In each fork heel of a pallet truck a lift lever swings through 33° on a fixed 25 mm pin, and a hub carries it; the yearly need is 50. The fork's two side plates hold the pin and stand 164 mm apart, with a 1.5 mm thrust washer on each. The lever consists of two 10 mm plates, 30 mm apart, in the middle of that width. A cross tube, welded to the inner plate of each lever, joins the levers of both forks into one weldment. At the start of a full lift the pin takes 30 kN, almost level. The hub turns on dry bushes of 25 x 28 x 25 mm, one at each end, and nobody will grease it.

The load enters at the two lever plates, 20 mm from the middle, and leaves through the bushes, 67 mm from it. Each half carries 15 kN over that 47 mm, a moment of 705 N·m. A tube of 44 mm outside and 28 mm inside takes it with about 100 MPa, well inside S355. With the bushes this far out, the pin is loaded close to the side plates and hardly bends. Each bush sees 24 MPa.

The tube is 160 mm long, which leaves 1 mm of play between the washers for the scatter of welded parts. It starts as thick-walled tube, faced and chamfered on the lathe. The bore runs straight through at 28 mm, with no steps. It is reamed after the lever plates and the cross tube are welded on, in one line with the tube of the other fork, because welding would pull finished bush seats out of round and out of line.

CAD program (CadQuery, mm):

```python
"""Lever tube. Its bore, H7 for a bush at each end, runs through both tubes of the weldment in one line."""

import cadquery as cq

BIG_BUSH_OD = 28
TUBE_D = 44
TUBE_L = 160

r, seat = TUBE_D / 2, BIG_BUSH_OD / 2

result = (
    cq.Workplane("XY", origin=(0, 0, -TUBE_L / 2))
    .circle(r)
    .circle(seat)
    .extrude(TUBE_L)
    .faces("|Z")
    .edges()
    .chamfer(0.5)
)
```
